- A steered wheel pod has a toothed belt on its top deck. This is the front length of the belt's cover.
- Datum: the steering axis at the deck's top face; v runs to the pod's tail, u across.
- Deck: 124 mm wide, front edge at v -140 with corners of radius 30. Tapped M4 at v -100 and -46, u ±55.
- Inside: pulley and belt reach 53.2 mm from the axis and 43 mm up.
- A fixed collar, 40 mm across, rises on the axis. Its rubber lip ring runs on the cover's top, 53 mm above the deck, at a radius of about 25 mm.
- A leg joint hangs 61 mm above the deck, from v -29 rearward, and stays in place when the cover comes off.
- The next length starts with a tongue from v -6 to 0.4, its outer face 1.7 mm inside the cover's outer surface.
- Rain, mud and stones. Forty a year.

The leg joint leaves 8 mm over the cover, so this length can't lift off. I end it at the steering axis, where it has only half of the collar's hole, 42 mm across. With its four screws out it draws straight forward.

It is printed in PA12 powder and painted. At forty a year no mould pays, and powder needs no supports under the roof. Walls and roof are 3 mm. The sides then stand 59 mm from the axis, 5.8 mm clear of the pulley, and the roof clears it by 7 mm.

Pillars 12 mm across run from deck to roof round the screws, so tightening doesn't bend the roof. The heads sink 4 mm.

Over the last 6.4 mm only the outer 1.3 mm of the wall remains. It laps over the next length's tongue with 0.4 mm of play, so water running down the outside passes the joint.

The model, in OpenSCAD:

```openscad
// Nose cover. Ends at the kingpin, so that it draws off forward from under the knuckle.

$fn = 96;
eps = 0.01;

POD_HALF = 62;
DECK_V = -140;
DECK_ROUND = 30;
PRINT_WALL = 3;
TOP_COVER_H = 53;
LAP = 6;  // the cover's three lengths overlap
LAP_PLAY = 0.4;
TOP_COVER_SCREWS = [for (v = [-100, -46], u = [-55, 55]) [v, u]];
COLLAR_D = 40;
CLEAR_M4 = 4.5;

last = 0;
inset = (PRINT_WALL - LAP_PLAY) / 2;
edge_chamfer = 1;

// A hole into a face that looks up, from the face at the origin.
module drilled(d, depth) {
    translate([0, 0, -depth]) cylinder(d = d, h = depth + eps);
}

// Rounded at the nose, square at the end.
module top_cover_plan(inset, end = last) {
    half = POD_HALF - inset;
    hull() {
        for (s = [-1, 1])
            translate([DECK_V + DECK_ROUND, s * (POD_HALF - DECK_ROUND)])
                circle(DECK_ROUND - inset);
        translate([end - 1, -half]) square([1, 2 * half]);
    }
}

module shell() {
    difference() {
        hull() {
            linear_extrude(TOP_COVER_H - edge_chamfer) top_cover_plan(0);
            linear_extrude(TOP_COVER_H) top_cover_plan(edge_chamfer);
        }
        translate([0, 0, -eps])
            linear_extrude(TOP_COVER_H - PRINT_WALL + eps)
                top_cover_plan(PRINT_WALL, last + eps);
    }
}

difference() {
    union() {
        shell();
        for (p = TOP_COVER_SCREWS)
            translate(p) cylinder(r = 6, h = TOP_COVER_H - PRINT_WALL + eps);
    }

    for (p = TOP_COVER_SCREWS)
        translate([p[0], p[1], TOP_COVER_H]) {
            drilled(CLEAR_M4 + 0.3, TOP_COVER_H + eps);
            drilled(7.6, 4);
        }
    translate([0, 0, TOP_COVER_H]) drilled(COLLAR_D + 2, PRINT_WALL + eps);

    // lap
    translate([last - LAP - LAP_PLAY, -(POD_HALF - inset), -eps])
        cube([LAP + LAP_PLAY + eps, 2 * (POD_HALF - inset), TOP_COVER_H - inset + eps]);
}
```
